Your part is the long link of a welding robot, between two parallel joints 710 mm apart. Zero lies on the J2 axis at the link's centreline; x points away from the shoulder, y toward J3.

At J2, the output face is at x = -18: pilot 44 mm, eight M8 threads on 72, a 6 mm dowel on 68. A lip seal needs a 147 mm bore near the seam at x = -97, where the shoulder is 160 across. At J3, a module bolts on at x = -82, from the same side of the link as J2's: spigot 90 mm, flange 110, eight M4 on 102, reaching 80 mm inside. The elbow there is 126 across.

A cable cap stands over J2's screws, with two M5 screws 54 mm either side of the axis, square to the arm. The harness runs inside. Peak torque is 459 N m at J2 and 204 at J3. A 10 kg payload puts 98 N and 69 N m on the J3 end. Sealed against dust and splashes; 100 a year.

Stiffness matters more than strength here, because sag moves the torch. A closed round tube is stiff in bending and in twist, and the sideways joints cause both. With 5 mm walls and 110 mm across at its slimmest, the payload bends the arm by about 0.07 + 0.11 = 0.18 mm at J3, taking the slimmest section for the whole length.

It tapers from 146 mm at the foot to 110, then widens to meet the 126 mm elbow. The taper follows the moment, which falls from J2 to J3.

A tube with two hollow corners can't be milled from one block, so it is sand cast in A356 round a single core and machined at joints and cover seats. Each corner has a slanted opening. The foot's reaches the M8 screws and the cap, the head's the J3 motor and its plugs. Six and five M4 screws hold their covers. Two blind M5 threads in the foot's floor take the cap.

The model, in build123d:

```python
"""Upper arm."""

import math
from dataclasses import dataclass
from functools import cache
from typing import NamedTuple
from build123d import *

PITCH = {2.5: 0.45, 3: 0.5, 4: 0.7, 5: 0.8, 6: 1, 8: 1.25, 10: 1.5, 12: 1, 20: 1.5, 22: 1, 25: 1.5, 28: 1, 32: 1.5, 50: 2}  # coarse, and fine from M12
TAP_DRILL = {2.5: 2.05, 3: 2.5, 4: 3.3, 5: 4.2, 6: 5, 8: 6.8, 10: 8.5, 12: 11, 22: 21}
CLEAR = {2.5: 2.9, 3: 3.4, 4: 4.5, 5: 5.5, 6: 6.6, 8: 9, 10: 11}
COUNTERBORE = {3: 6.2, 4: 8, 5: 9.5, 6: 11, 8: 14}
DRILL_POINT = 118
DOWEL_PLAY = 0.03  # in the piece that is lifted off it
LEAD_IN = 0.5
X, Y, Z = Vector(1, 0, 0), Vector(0, 1, 0), Vector(0, 0, 1)


class Joint(NamedTuple):
    """One size of joint module. z is its axis, toward the output; z = 0 is the face of the link that carries it."""

    tag: str
    gear: int  # catalogue size of the strain-wave set, hat type
    ratio: int
    rim_r: float  # outside of flange, brim and crossed-roller bearing
    race: tuple  # crossed-roller bearing: radius of its bore, radius of its raceway, width
    flange_t: float
    plate_t: float  # seal plate and brim together
    plate_pilot_r: float
    cup_r: float  # tube of the flexspline
    brim: tuple  # its brim: the radius at which the diaphragm ends, thickness
    spline: tuple  # circular spline: outer radius, width
    output_t: float
    pilot_r: float
    floor_t: float  # of the link that the output carries
    mount: tuple  # each ring of screws: thread, radius, count; class 12.9, set with threadlocker
    output_screws: tuple
    link_screws: tuple
    rear_screws: tuple
    dowel: float
    spigot_r: float
    stator: tuple  # outer radius, radius of the rotor, length
    shaft: float
    tube: tuple  # diameter, wall
    brake: tuple  # radius, length
    lead_r: float  # where the gauges' leads run down the housing's wall
    waves: int  # of the rear bearing's preload spring

    seat_z = property(lambda j: j.flange_t + j.plate_t)
    brim_z = property(lambda j: j.seat_z - j.brim[1])
    diaphragm_z = property(lambda j: j.seat_z - 0.5 - FLEX_T)
    floor_z = property(lambda j: j.flange_t + PLATE_SPIGOT + 0.5)
    gauge_r = property(lambda j: (j.cup_r + j.brim[0]) / 2)
    race_z = property(lambda j: j.seat_z + j.race[2])
    spline_z = property(lambda j: j.race_z + 1)
    output_z = property(lambda j: j.spline_z + j.spline[1])
    top_z = property(lambda j: j.output_z + j.output_t)
    output_r = property(lambda j: j.spline[0] + 2.5)
    seal_r = property(lambda j: j.rim_r + 2.5)
    body_r = property(lambda j: j.spigot_r - 0.5)
    rear_z = property(lambda j: STATOR_Z - j.stator[2] - 3)
    rear_bearing_z = property(lambda j: j.rear_z + REAR_SPIGOT - REAR_SEAT + WAVE_SPRING[0])
    brake_z = property(lambda j: j.rear_z - REAR_T)
    back_z = property(lambda j: j.brake_z - j.brake[1])
    board_z = property(lambda j: j.back_z - SPACER_L)
    ring_z = property(lambda j: j.board_z + READ_GAP)
    wave_z = property(lambda j: j.spline_z - 4)
    seat_d = property(lambda j: j.shaft - 1)
    land_d = property(lambda j: j.shaft - 3)
    plug_r = property(lambda j: max(j.brake[0], MOTOR_RING_R + MOTOR_PLUG[0] + 1) - MOTOR_PLUG[0] / 2 - 0.5)
    motor_lead_r = property(lambda j: j.stator[0] - 4)


LARGE = Joint(
    tag="L", gear=32, ratio=120, rim_r=71, race=(44, 56.5, 25), flange_t=9, plate_t=12, plate_pilot_r=61.3, cup_r=41, brim=(57, 3.6), spline=(55, 20), output_t=12, pilot_r=22, floor_t=10,
    mount=(6, 66, 8), output_screws=(5, 50, 12), link_screws=(8, 36, 8), rear_screws=(4, 51, 3), dowel=6,
    spigot_r=56, stator=(47, 28, 40), shaft=30, tube=(21, 1), brake=(40, 18), lead_r=51, waves=5)
MEDIUM = Joint(
    tag="M", gear=25, ratio=100, rim_r=55, race=(34, 44, 21), flange_t=7, plate_t=9, plate_pilot_r=47.8, cup_r=32, brim=(44, 3.3), spline=(42.5, 14), output_t=10, pilot_r=17, floor_t=9,
    mount=(4, 51, 8), output_screws=(4, 38.5, 12), link_screws=(6, 27, 6), rear_screws=(3, 41, 3), dowel=5,
    spigot_r=45, stator=(38, 23, 34), shaft=25, tube=(16, 1), brake=(33, 16), lead_r=41, waves=5)
STATOR_Z = -4
REAR_T = 7
REAR_SPIGOT = 2
REAR_SEAT = 8
WAVE_SPRING = (1.5, 0.4)  # behind the floating rear bearing: fitted height, thickness
PLATE_SPIGOT = 1.5
FLEX_T = 0.4
MOTOR_PLUG = (10, 14, 7)
SEAL_W = 6
MOTOR_RING_R = 20.5
READ_GAP = 1.4
SPACER_L = 10
SEAM = 1  # between a link's mouth and the next link's skirt
UPPER_ARM_L = 710
ARM_OFFSET = 222  # of the upper arm from the arm's centre plane
J2_SEAM = 125
J3_SEAM = 140
SHOULDER_R = 80
FOOT_R = 73
HEAD_R = 57
ELBOW_R = 63
RIM_T = 8
RIM_W = 6
COVER_SEAT = 3.5
SPOT_FACE = 1.5
CAP_EAR_R = 54


@dataclass(eq=False)
class Bend:
    """A link's rounded corner: it comes in along +x and leaves along +y; a slanted cover closes its outside."""

    name: str
    at: Location
    r_in: float
    r_out: float
    fillet: float
    tilt: float
    cover_at: float
    screw: float
    screws: tuple  # places along half of the rim, from its lower end


class Port(NamedTuple):
    """Where a link meets a joint module: a mouth carries the module, a seat is bolted to its output."""

    joint: Joint
    at: Plane
    mouth: bool
    spot_d: float  # the least spot face under a seat's screws: a deep seat takes a stouter tool
    earthed: bool  # a link that carries no module has an earth screw in this seat


@dataclass(eq=False)
class Link:
    wall: float
    bends: tuple
    legs: tuple  # each: its axis, and rows of (place along it, radius)
    ports: tuple


def port(joint, origin, way, mouth=False, spot_d=12, earthed=False):
    return Port(joint, Plane(origin, x_dir=Z, z_dir=way), mouth, spot_d, earthed)


ALONG_X, ALONG_Y = Plane((0, 0, 0), -Y, X), Plane((0, 0, 0), X, Y)
AT_HEAD = Pos(0, UPPER_ARM_L) * Rot(0, 0, 90)
UPPER_ARM = Link(
    5,
    (Bend("Foot cover", Pos(), SHOULDER_R, FOOT_R, 10, 20, 25, 4, (0, 0.3, 0.66, 1)), Bend("Head cover", AT_HEAD, HEAD_R, ELBOW_R, 6, 70, 20, 4, (0, 0.5, 0.85))),
    ((ALONG_X, ((J2_SEAM - ARM_OFFSET + SEAM, SHOULDER_R), (-FOOT_R - 10, SHOULDER_R))),
     (ALONG_Y, ((SHOULDER_R + 10, FOOT_R), (200, 69), (360, 59), (520, 55), (UPPER_ARM_L - ELBOW_R - 6, HEAD_R))),
     (Plane(AT_HEAD * ALONG_Y.location), ((HEAD_R + 6, ELBOW_R), (ARM_OFFSET - J3_SEAM, ELBOW_R)))),
    (port(LARGE, (J2_SEAM - ARM_OFFSET, 0), X), port(MEDIUM, (J3_SEAM - ARM_OFFSET, UPPER_ARM_L), -X, True)))


class Bore(NamedTuple):
    """A drilled hole from the point at, along a direction. tap: the thread's length; end: "through", "point" or "flat"."""

    at: Vector
    along: Vector
    d: float
    depth: float
    tap: float = 0
    end: str = "through"
    ream: bool = False
    sink: float = 0


def polar(r, angle, z=0.0):
    return Vector(r * math.cos(math.radians(angle)), r * math.sin(math.radians(angle)), z)


def circle_of(screws, z=0.0, start=0.0):
    """The places of a ring of screws (thread, radius, count)."""
    _, r, count = screws
    return [polar(r, start + 360 * k / count, z) for k in range(count)]


def clear(places, along, d, depth):
    return [Bore(Vector(p), along, CLEAR[d], depth) for p in places]


def tapped(places, along, d, depth, blind=False):
    return [Bore(Vector(p), along, d, depth + (3 * PITCH[d] if blind else 0), depth, "point" if blind else "through") for p in places]


def moved(holes, plane):
    """Holes that are given in a plane's own coordinates, in those of the piece."""
    return [h._replace(at=plane.from_local_coords(h.at), along=plane.from_local_coords(h.along) - plane.origin) for h in holes]


def revolved(rows):
    """A solid of revolution about z, from rows of (radius, z)."""
    return Solid.revolve(Face(Wire.make_polygon([(r, 0, z) for r, z in rows])), 360, Axis.Z)


def drill(holes):
    """Cuts these holes into the piece that is being built."""
    cuts = []
    for h in holes:
        r = (TAP_DRILL[h.d] if h.tap and h.tap < h.depth else h.d) / 2
        rows = [(0, 0), (h.sink / 2, 0), (h.d / 2, (h.sink - h.d) / 2)] if h.sink else [(0, 0), (h.d / 2, 0)]
        rows += [(h.d / 2, h.tap), (r, h.tap)] * (r < h.d / 2) + [(r, h.depth)]
        rows += [(0, h.depth + (h.end == "point") * r / math.tan(math.radians(DRILL_POINT / 2)))]
        cuts.append(revolved(rows).moved(Plane(h.at, z_dir=h.along).location))
    add(cuts, mode=Mode.SUBTRACT)


def ring(r0, r1, z0, z1):
    return [(r0, z0), (r1, z0), (r1, z1), (r0, z1)]


def link_places(j, z):
    return circle_of(j.link_screws, z, 180 / j.link_screws[2])


def dowel_place(j, z):
    return polar(j.link_screws[1] - 2, 0, z)


def bend_faces(bend, wall):
    """The corner's two halves, which flow from one leg's circle through the mitre to the other's; with wall, the room inside."""
    r_in, r_out, fillet = bend.r_in - wall, bend.r_out - wall, bend.fillet + wall
    inner, outer = Vector(-r_out, r_in), Vector(r_out, -r_in)
    sections = [(inner - X * fillet, Vector(-r_out - fillet, -r_in), r_in), (inner, outer, r_in), (inner, outer, r_out), (inner + Y * fillet, Vector(r_out, r_in + fillet), r_out)]
    half_circle = [1, 1 / 3, 1 / 3, 1]
    return [Face.make_bezier_surface([[a, a + Z * 2 * r * side, b + Z * 2 * r * side, b] for a, b, r in sections], [half_circle] * 4).moved(bend.at) for side in (1, -1)]


def leg_faces(axis, rows, wall):
    points = [Vector(r - wall, 0, along) for along, r in rows]
    side = Edge.make_line(*points) if points[0].X == points[-1].X and len(rows) == 2 else Edge.make_spline(points, [Z, Z])
    return [Face.revolve(side.rotate(Axis.Z, start), 180, Axis.Z).moved(axis.location) for start in (0, 180)]


@cache
def skin(link, wall=0.0):
    """A link's outer shape with its covers on; with wall, the room inside."""
    faces = [f for bend in link.bends for f in bend_faces(bend, wall)] + [f for axis, rows in link.legs for f in leg_faces(axis, rows, wall)]
    for (axis, rows), end in ((link.legs[0], 0), (link.legs[-1], -1)):
        along, r = rows[end]
        faces.append(Face(Wire([Edge.make_circle(r - wall, axis.offset(along), start, start + 180) for start in (0, 180)])))
    return Solid(Shell(faces))


def cover_plane(bend):
    out = polar(1, -bend.tilt)
    return Plane(bend.at * Plane(out * bend.cover_at, x_dir=Z.cross(out) * (1 if bend.tilt <= 45 else -1), z_dir=out).location)


@cache
def rim_line(link, bend, height):
    """The outline of the link at this height above a cover's seat, in the seat's plane."""
    plane = cover_plane(bend).offset(height)
    return plane.to_local_coords((skin(link) & Face.make_rect(400, 400, plane)).face().outer_wire())


@cache
def rim_points(link, bend, height, inset, shares):
    """Points inside that outline, at these shares of the way from its lower to its upper end, on both sides."""
    line = rim_line(link, bend, height)
    fine = [p for k in range(240) if (p := line.position_at(k / 240)).Y > 0]
    ends = line.bounding_box()
    middle = (ends.min.X + ends.max.X) / 2
    half = Edge.make_spline([Vector(ends.min.X, 0), *sorted(fine, key=lambda p: -math.atan2(p.Y, p.X - middle))[2:-2:3], Vector(ends.max.X, 0)], [Y, -Y])
    side = [half.position_at(s) + half.tangent_at(s).cross(Z) * inset for s in shares]
    side = [Vector(round(p.X, 1), round(p.Y, 1)) for p in side]
    return side + [Vector(p.X, -p.Y) for p in side[::-1] if p.Y]


def cover_screws(link, bend):
    return rim_points(link, bend, COVER_SEAT + 1, bend.screw + 2, bend.screws)


def rim_face(link, bend, height, inset):
    return Face(Wire([Edge.make_spline(rim_points(link, bend, height, inset, tuple(k / 12 for k in range(13))), periodic=True)]))


@cache
def opening(link, bend):
    """The opening under a cover, with a lug at each screw."""
    with BuildSketch() as hole:
        add(rim_face(link, bend, COVER_SEAT + 1, RIM_W))
        with Locations(cover_screws(link, bend)):
            Circle(bend.screw + 1.5, mode=Mode.SUBTRACT)
    return hole.sketch.face()


def above(bend, low, high=150):
    """The slab between two heights above a cover's seat."""
    return Solid.make_box(400, 240, high - low, Plane((-200, -120, low))).moved(cover_plane(bend).location)


def shaft_of(bend, face, low, high):
    return Solid.extrude(face.moved(Pos(0, 0, low)), Z * (high - low)).moved(cover_plane(bend).location)


def mouth_t(j):
    return 2 * j.mount[0] + 3


def port_metal(p, stock):
    """What stands inside the wall at a port: a mouth's flange, or a seat's seal land and floor."""
    j = p.joint
    reach = j.rim_r + 14
    if p.mouth:
        rings = [ring(j.spigot_r - stock, reach, -mouth_t(j), 1)]
    else:
        floor = j.top_z + j.floor_t + SPOT_FACE
        rings = [ring(j.seal_r - stock, reach, 0, SEAL_W + 3),
                 [(j.pilot_r - stock, j.top_z - stock), (j.output_r, j.top_z - stock), (j.output_r, j.top_z + 2), (reach, j.top_z + 2), (reach, floor), (j.pilot_r - stock, floor)]]
    return [revolved(rows).moved(p.at.location) for rows in rings]


@cache
def room(link, stock=0.0):
    """The hollow of a link; with stock, as it is cast."""
    with BuildPart() as hollow:
        add(skin(link, link.wall))
        for p in link.ports:
            add(port_metal(p, stock), mode=Mode.SUBTRACT)
        for bend in link.bends:
            add(above(bend, -RIM_T), mode=Mode.SUBTRACT)
            add(shaft_of(bend, opening(link, bend), -RIM_T - 0.01, 10))
    return hollow.part


def link_earth_frame(j):
    """On the inner face of a seat's floor, across from the dowel; a lug's tongue points outward."""
    return Pos(-j.link_screws[1], 0, j.top_z + j.floor_t + SPOT_FACE) * Rot(0, 0, 90)


def port_holes(p):
    j = p.joint
    if p.mouth:
        return moved(tapped(circle_of(j.mount), -Z, j.mount[0], mouth_t(j)), p.at)
    d, floor = j.link_screws[0], j.top_z + j.floor_t
    return moved(clear(link_places(j, j.top_z), Z, d, j.floor_t + SPOT_FACE) + [Bore(dowel_place(j, j.top_z), Z, j.dowel + DOWEL_PLAY, j.floor_t + SPOT_FACE, ream=True)]
                 + [Bore(at, -Z, max(p.spot_d, COUNTERBORE[d] + 1), SPOT_FACE, end="flat") for at in link_places(j, floor + SPOT_FACE)]
                 + tapped([link_earth_frame(j).position], -Z, 5, j.floor_t + SPOT_FACE) * p.earthed, p.at)


def rim_holes(link, bend):
    return moved(tapped(cover_screws(link, bend), -Z, bend.screw, RIM_T + 2 * PITCH[bend.screw], blind=True), cover_plane(bend))


def port_chamfers(p):
    """The lead-ins of a port's bores, as (radius, z)."""
    return [(p.joint.spigot_r, 0)] if p.mouth else [(p.joint.seal_r, SEAM)]


def foot_floor():
    """The inner face of the upper arm's floor: z looks at the cover, y up the arm."""
    return Plane((J2_SEAM - ARM_OFFSET + LARGE.top_z + LARGE.floor_t + SPOT_FACE, 0), -Z, X)


def cap_places(z):
    return [Vector(side * CAP_EAR_R, 0, z) for side in (-1, 1)]


def cap_holes():
    return moved(tapped(cap_places(0), -Z, 5, 6, blind=True), foot_floor())


link = UPPER_ARM
holes = cap_holes()

with BuildPart() as casting:
    add(skin(link))
    add([above(bend, 0) for bend in link.bends], mode=Mode.SUBTRACT)
    add(room(link), mode=Mode.SUBTRACT)
    for p in link.ports:
        for r, z in port_chamfers(p):
            add(revolved([(0, z), (r + LEAD_IN, z), (r - 1, z + (LEAD_IN + 1) * (-1 if p.mouth else 1))]).moved(p.at.location), mode=Mode.SUBTRACT)
    drill([h for p in link.ports for h in port_holes(p)] + [h for bend in link.bends for h in rim_holes(link, bend)] + list(holes))

result = casting.part
```
